A greased ball bearing needs a flexible edge that keeps dust out and lets surplus grease leave when someone pumps in too much.

- It is carried by a fixed steel ring with a flat floor 0.5 mm thick, lying 7.2 to 7.7 mm from the ball row, with a 51.6 mm bore.
- It seals on a ground steel shoulder, 46.8 mm in diameter, turning either way at up to 1,500 rpm.
- On the bearing side, the ball cage comes to 6.56 mm from the row.
- On the outer side, a spinning shield starts at 9.8 mm.
- It works in lithium grease, dust and damp, from -15 to 80 °C.
- 40,000 a year.

The edge rubs at π × 0.0468 × 25 = 3.7 m/s in grease. Nitrile rubber stands that and the temperatures, and it can be compression moulded straight onto the steel, so nothing has to be clipped or glued on afterwards. The steel must be phosphated and coated with a bonding agent before it goes into the mould, as the bond alone holds the rubber.

The rubber wraps the steel's bore and covers 2.4 mm of the outer face. Nothing sits on the inner face, so the cage keeps 0.64 mm.

The lip is about 0.8 mm thick at its root, and its tip is moulded to 46.3 mm, a 0.25 mm stretch on each side of the shoulder. It leans away from the balls. Pressure from inside therefore lifts it and lets grease out, while dirt pushing in presses it down. The back of the rubber stops at 8.5 mm, 1.3 mm short of the shield as moulded and 0.9 mm once the lip is stretched on the shoulder. The mould parts 0.3 mm behind the sealing edge, which keeps flash off it.

The part in OpenSCAD (millimetres):

```openscad
// Seal lip. The lip leans outward, so that surplus grease lifts it and leaves round the flinger.

$fn = 180;

SHOULDER_D = 46.8;
RECESS_Z = 7.2;
SHEET_T = 0.5;
CARRIER_BORE = 51.6;
BOND_D = 57;  // the rubber is bonded round the carrier's bore
// as moulded; fitted, it clears the flinger by 0.9
LIP_T = 0.8;
LIP_Z = 7.7;
LIP_GRIP = 0.25;
SEAL_PARTING = LIP_Z + 0.3;  // the flash lies behind the sealing edge
eps = 0.01;

tip = SHOULDER_D / 2 - LIP_GRIP;
root = CARRIER_BORE / 2;
back = RECESS_Z + SHEET_T + LIP_T;

// The steel sheet that the rubber is bonded to, as a section (r, z).
module seal_carrier_section() {
    translate([root, RECESS_Z - eps])
        square([BOND_D / 2 - root + eps, SHEET_T + eps]);
}

module lip() {
    rotate_extrude()
        difference() {
            polygon([
                [tip, LIP_Z],
                [root - LIP_T, RECESS_Z],
                [BOND_D / 2, RECESS_Z],
                [BOND_D / 2 - LIP_T, back],
                [root - LIP_T / 2, back],
                [root - LIP_T, SEAL_PARTING],
                [tip + LIP_T / 2, LIP_Z + LIP_T],
                [tip, SEAL_PARTING]
            ]);
            seal_carrier_section();
        }
}

lip();
```
